A control board hangs behind a sloping plastic panel on five of these, 7,500 a year. The panel's outer face is the datum.

The board's near face must lie 17.5 mm behind the datum, because the keys on it have only 0.1 mm of play. The panel is formed from ABS sheet, is drawn 3.1 thick, and its thickness varies by a millimetre or more. At each place it has a Ø7 hole with a counterbore, Ø9 and 1.5 deep, cut from the outer face. A thin film is stuck over the panel afterwards, so nothing may stand proud. The board is 1.6 thick and is fixed from behind with 2.9 x 9.5 tapping screws. A finger presses the keys, and so the board, away from the panel with up to 5 N.

The wall's thickness can't be trusted, so the pillar must take its position from the outer face. I give it a head, Ø8.8 x 1.5, that drops into the counterbore and ends flush under the film. The board then sits at the pillar's own length, 17.5 mm, which is turned in one set-up.

Pressing a key pulls the head into its seat. The ring that bears is about 22 mm², so 5 N gives only 0.2 MPa. The seat holds only that way, though. The screw is driven from behind, and its push would lift the head out of the counterbore. So a little cement on the shank stops the pillar from turning and from backing out, and ABS bonds well to the panel. Let it set first, and hold a flat block against the head while the screw goes in. The cement is needed in use too: the outermost key lies 7.4 mm outside the line of the two pillars at that edge, so 5 N on it tips the board and pushes a third pillar, 25 mm inside the line, outwards with up to 1.5 N. That is little for the cement.

The shank is Ø6.9 for an easy fit. A Ø2.3 pilot, 0.8 of the screw's diameter, runs 10 deep, and the screw uses 7.9 of that. The wall round it is 2.3 mm, enough not to split.

The model, in build123d:

```python
"""Pillar. Carries the control board. It hangs by its head in a counterbore, so neither the wall's thickness nor the cement sets the keys' play. z = 0 is the end that meets the board; the panel's outer face is at z = 17.5."""

from math import radians, tan
from build123d import *

KEY_H = 0.6
KEY_GAP = 0.1
SWITCH_H = 18
DRILL_POINT = 118


def cone_depth(cone, d):
    """How far down a coned well has narrowed to d."""
    bore, start, angle = cone
    return start + (bore - d) / 2 / tan(radians(angle / 2))


PILLAR_D, PILLAR_H, PILLAR_PILOT, PILOT_DEPTH = 6.9, SWITCH_H + KEY_GAP - KEY_H, 2.3, 10
HEAD_D = 8.8
HEAD_T = 1.5
UP, DOWN = (Align.CENTER, Align.CENTER, Align.MIN), (Align.CENTER, Align.CENTER, Align.MAX)


def drilled(d, depth, lead_in=0, cone=None):
    """The room of a drilled hole under z = 0, with its point; a cone leads down to it from a wider bore."""
    r = d / 2
    side = [(r, -lead_in)]
    if cone:
        bore, start, _ = cone
        side = [(bore / 2, -lead_in), (bore / 2, -start), (r, -cone_depth(cone, d))]
    with BuildPart(mode=Mode.PRIVATE) as hole:
        with BuildSketch(Plane.XZ):
            rim = [(side[0][0] + lead_in, 0)] if lead_in else []
            Polygon((0, 0), *rim, *side, (r, -depth), (0, -depth - r / tan(radians(DRILL_POINT / 2))), align=None)
        revolve()
    return hole.part


with BuildPart() as pillar:
    Cylinder(PILLAR_D / 2, PILLAR_H, align=UP)
    with Locations((0, 0, PILLAR_H)):
        Cylinder(HEAD_D / 2, HEAD_T, align=DOWN)
    add(drilled(PILLAR_PILOT, PILOT_DEPTH), rotation=(180, 0, 0), mode=Mode.SUBTRACT)

result = pillar.part
```
